A 16 A industrial socket is screwed to the front of a distribution box. This part keeps water and dust from passing between its flange and the panel.

- Panel: flat, with a 54 mm round cut-out and four M5 screws at 60 × 60 mm about its centre. The screws go into blind bosses or have sealing washers, as this part cannot stop water that runs in along a screw.
- Flange back, on the same centre: a recess 72.5 mm square and 1.3 mm deep, with 3.5 mm corner radii. Its rim and a 7.6 mm collar round each screw seat on the panel. A 53.5 mm boss fills the middle.
- The recess floor is partly hollow. It is solid out to 62.9 mm diameter, outside a 68.1 mm square, and to 10.9 mm diameter round each screw. Hollows near the corners break the outer band.
- IP67 at -25 to +50 °C, however hard the screws are driven.
- The socket is replaced from the front, so the seal must stay on the flange during handling.
- 50,000 a year.

The flange seats on its rim and collars, so the seal always works in a 1.3 mm gap. A 2 mm sheet is squeezed by 0.7 / 2 = 35% there, and harder driving adds nothing.

The material is closed-cell EPDM sponge, which does not soak up water. Its adhesive back holds it to the flange while the socket is wired. The part is flat and of one thickness, so it is die-cut from sheet.

The outline is 72 mm square, 0.25 mm clear of the recess wall. The screw holes are 8 mm, 0.2 mm clear of the collars all round. Sponge caught under a collar would hold the flange off the panel. The 55 mm bore stops 0.5 mm short of the cut-out's edge, so no sponge hangs into the hole.

On the solid floor this leaves closed sealing bands 3.9 mm wide round the cut-out and 1.4 mm round each screw. The band along the rim is about 2 mm wide, but is broken near the corners.

The part in FreeCAD (millimetres):

```python
"""Flange gasket."""

import FreeCAD as App
import Part
from FreeCAD import Vector

PLAY = 0.25
FLANGE = 75.5
FLANGE_R = 5
FIXING_PITCH = 60
RIM_T = 1.5
FLANGE_GASKET_T = 2
GASKET_BORE_D = 55
GASKET_HOLE_D = 8
FIXINGS = [
    Vector(x, y, 0)
    for x in (-FIXING_PITCH / 2, FIXING_PITCH / 2)
    for y in (-FIXING_PITCH / 2, FIXING_PITCH / 2)
]
GASKET_SIDE = FLANGE - 2 * (RIM_T + PLAY)

gasket = Part.makeBox(
    GASKET_SIDE,
    GASKET_SIDE,
    FLANGE_GASKET_T,
    Vector(-GASKET_SIDE / 2, -GASKET_SIDE / 2, 0),
)
corners = [
    e
    for e in gasket.Edges
    if abs(e.Vertexes[0].Z - e.Vertexes[1].Z) > FLANGE_GASKET_T / 2
]
gasket = gasket.makeFillet(FLANGE_R - RIM_T, corners)

holes = [Part.makeCylinder(GASKET_BORE_D / 2, FLANGE_GASKET_T)]
for p in FIXINGS:
    holes.append(Part.makeCylinder(GASKET_HOLE_D / 2, FLANGE_GASKET_T, p))
gasket = gasket.cut(holes)

result = gasket
Part.show(result)
```
